So that a lost racing quadcopter can be heard, a small buzzer board is mounted above its video transmitter. This part carries the board, using two of the transmitter's own screws. Datum in mm: the transmitter's top face, midway between those screws; x inward over the transmitter, y along the screws' line.

- M2 screws at y ±10 reach 5.8 high. Their nuts are 4 across flats and 1.6 thick, and also clamp the transmitter.
- Between the screws sits a socket, 8 wide and 2.9 high, whose plug pulls out toward -x.
- Buzzer board: 15 x 20 x 1, to be held by one 20 mm edge and to reach inward.
- The part also anchors the camera's three leads: their sleeve, 4.4 wide in x, 7 long in y and 1.8 high, is glued on top of it, centred at x 0.5, y -2.5.
- Parts on the transmitter are up to 2.5 high.
- The bay's roof is at least 14 high here.
- Forces are below 1 N; temperature up to 60 °C.
- Make 100 a year.

The socket between the screws decides the form: a bridge with a foot on each screw and an opening 11.4 wide and 4.6 high, through which the plug can be pulled.

The screws are only 5.8 mm long above the transmitter, so the nuts cannot sit on top of the 9 mm bridge. Each lies in a pocket above a 1.8 mm foot. The pocket is open at the end, so the nut slides in sideways, and it holds three flats, so no spanner is needed. The bridge steps down to a low ear over each nut. Between the ears its top keeps the full width, as a seat for the camera leads' sleeve, which ends 10.8 mm up, well under the roof.

On the inner side a slot 1.6 mm deep and 1.2 high grips the board's edge, where it is glued. At 6.2 mm up, the board passes well over the transmitter's parts.

PETG suits the temperature. The holder is printed on its slotted side, so that the arch and nut pockets stand upright and need no support.

CAD program (build123d, mm):

```python
"""Buzzer holder. Stands on the transmitter's two left screws, bridges its socket and grips the buzzer board's edge."""

import math
from build123d import *

STATION = 20
M2_CLEAR = 2.3
POST_D = 4.8
CLIP_W, CLIP_H, CLIP_FOOT, CLIP_BAR, CLIP_ARCH, CLIP_SLOT = 5.9, 9, 1.8, 4.6, 11.4, 1.6  # buzzer holder
NUT_POCKET, NUT_POCKET_H = 4.1, 2  # for an M2 nut, 4 across flats
BUZZER_L = 20
BUZZER_T = 1
BUZZER_Z = 6.2
LOW = (Align.CENTER, Align.CENTER, Align.MIN)

length, ends = STATION + POST_D, [(0, side * STATION / 2) for side in (1, -1)]
with BuildPart() as holder:
    with BuildSketch() as plan:
        with Locations((-POST_D / 2, 0)):
            Rectangle(CLIP_W, length, align=(Align.MIN, Align.CENTER))
        fillet(plan.vertices().group_by(Axis.X)[0], POST_D / 2 - 0.4)
    extrude(amount=CLIP_H)
    with Locations(*[(-POST_D / 2, y + math.copysign(1, y), BUZZER_Z + 0.4) for x, y in ends]):  # it steps down to an ear round each screw
        Box(2 * (CLIP_W - CLIP_SLOT - 0.9), POST_D + 2, CLIP_H, align=LOW, mode=Mode.SUBTRACT)
    fillet(holder.edges().group_by(Axis.Z)[-1].sort_by(Axis.X)[0], 1)
    with BuildSketch(Plane.YZ):
        Rectangle(CLIP_ARCH, CLIP_BAR, align=(Align.CENTER, Align.MIN))
    extrude(amount=CLIP_W, both=True, mode=Mode.SUBTRACT)
    with BuildSketch(Plane.XY.offset(CLIP_FOOT)):  # pockets that hold three flats of each nut
        with Locations(*ends):
            RegularPolygon(NUT_POCKET / 2, 6, major_radius=False, rotation=30)
        for side in (1, -1):
            with Locations((NUT_POCKET / 2, side * (STATION / 2 + POST_D / 2 - 1.1))):
                Rectangle(CLIP_W, POST_D, align=(Align.MAX, Align.CENTER))
    extrude(amount=NUT_POCKET_H, mode=Mode.SUBTRACT)
    with Locations((CLIP_W - POST_D / 2, 0, BUZZER_Z)):
        Box(2 * CLIP_SLOT, BUZZER_L + 0.4, BUZZER_T + 0.2, align=LOW, mode=Mode.SUBTRACT)
    with Locations(*ends):
        Cylinder(M2_CLEAR / 2, CLIP_H, align=LOW, mode=Mode.SUBTRACT)

result = holder.part
```
